What closes the front of the balancer on our robot? A plate, please, with these neighbours, all centred on the rod's axis:

- the steel barrel behind it, 215 outside and 192 inside, welded to the plate
- three nested springs in the barrel, which push the plate forward with 18 kN at a mean diameter of about 140 mm
- the rod's guide tube, which passes through the plate with a 63.9 mm spigot and is welded in; its bores are ground after that

The force rises and falls with every stroke of the arm, two shifts a day. The balancer is painted once it is welded. We build 200 a year.

The springs push inside the ring on which the barrel holds the plate, so the plate bends like a dish. Across its middle the moment is about 18 kN / π × (102 - 70) mm = 183 N m. With 160 mm of width left beside the hole and 19.05 mm of thickness, that gives about 19 MPa, low enough for a load that returns with every stroke.

A flat shape with one hole needs only laser cutting, from S355 plate that welds well to barrel and tube. The outline is a 224 mm square with corners of 52 mm radius. Even at the middle of its sides it stands 4.5 mm beyond the barrel, which makes a ledge for the fillet weld.

The hole is 64.2, or 0.3 mm over the spigot. A laser holds that easily, and it is close enough, as the guide's bores are ground after welding.

CAD program (FreeCAD, mm):

```python
"""Front plate."""

import FreeCAD as App
import Part
from FreeCAD import Vector

FRONT_PLATE = 19.05
FRONT_PLATE_PLAN, FRONT_PLATE_HOLE = (224, 52), 64.2

across, radius = FRONT_PLATE_PLAN
plate = Part.makeBox(across, across, FRONT_PLATE, Vector(-across / 2, -across / 2, 0))
corners = [e for e in plate.Edges if abs(e.CenterOfMass.z - FRONT_PLATE / 2) < 0.01]
plate = plate.makeFillet(radius, corners)
plate = plate.cut(Part.makeCylinder(FRONT_PLATE_HOLE / 2, FRONT_PLATE + 2, Vector(0, 0, -1)))

result = plate
Part.show(result)
```
